- Takes the load of a wing's rear spar into the foam side wall of a drone's fuselage. One each side: 1,000 a year.
- The spar runs in a carbon sleeve, 12 across, which passes square through this part. Datum: the sleeve's axis.
- Worst load: both rear lift rotors pull 39 N each, 275 behind the axis, while the front ones idle. The front spar lies 100 ahead, so this sleeve pushes up with 39 x 375 / 100 = 146 N on each side.
- An opening for the wing's connector ends 14 ahead of the axis; keep clear of it.
- The wall behind and below the sleeve is free for this part.
- Damp air, some rain inside.

Foam would crush under a 12 mm tube carrying 146 N, so a stiff plate has to spread the force. I use 3 mm plywood: it glues well to foam, and a laser cuts it without tooling. Paint seals it against damp.

The sleeve presses on 12 x 3 mm, about 4 MPa. The head is 20 mm wide and leaves 3.9 mm of wood each side of the 12.2 mm hole: 146 / (2 x 3.9 x 3) = 6 MPa. It also stays 4 mm clear of the connector's opening.

From the head a bar 30 mm high runs to 106 mm behind the axis, to gain glue area. Five windows remove some 30 % of the outline and still leave about 2,700 mm² on the wall, which puts 0.05 MPa on the glue on average. The sleeve pushes 41 mm ahead of the middle of this area, so it also tries to turn the plate with 146 x 41 = 6,000 N mm. That brings the glue at the head's upper front corner to about 0.14 MPa. This is little for the glue but not for the foam under it, which tears first: light bead foam may shear at as little as 0.2 MPa. So before the first flight, a plate glued to the wall's own foam must hold 300 N at the sleeve, twice the worst load; if it tears, the wall needs a denser foam or the plate more glue area.

The part in CadQuery (millimetres):

```python
"""Rear side plate.

x (y in the names) runs aft from the wing's leading edge, y (z in the names) up from the drone's thrust line.
The sleeve's axis is at x = 180, y = 62.
"""

import cadquery as cq

GAP = 0.2  # added to the hole's diameter, for glue round the sleeve
PLATE_T = 3
WING_Z = 62
REAR_Y = 180
REAR_D = 10
TUBE_WALL = 1


def about(middle, size):
    return middle - size / 2, middle + size / 2


REAR_PLATE = [(about(REAR_Y, 20), (16, WING_Z + 10)), ((REAR_Y, 286), (16, 46))]
REAR_WINDOWS = [((y, y + 15), (23, 39)) for y in range(177, 270, 22)]


def block(a, b):
    return (
        cq.Workplane("XY")
        .box(a[1] - a[0], b[1] - b[0], PLATE_T, centered=False)
        .edges("|Z")
        .fillet(3)
        .translate((a[0], b[0], 0))
    )


plate = block(*REAR_PLATE[0]).union(block(*REAR_PLATE[1]))
for window in REAR_WINDOWS:
    plate = plate.cut(block(*window))

hole = (
    cq.Workplane("XY")
    .center(REAR_Y, WING_Z)
    .circle((REAR_D + 2 * TUBE_WALL + GAP) / 2)
    .extrude(PLATE_T)
)

result = plate.cut(hole)
```
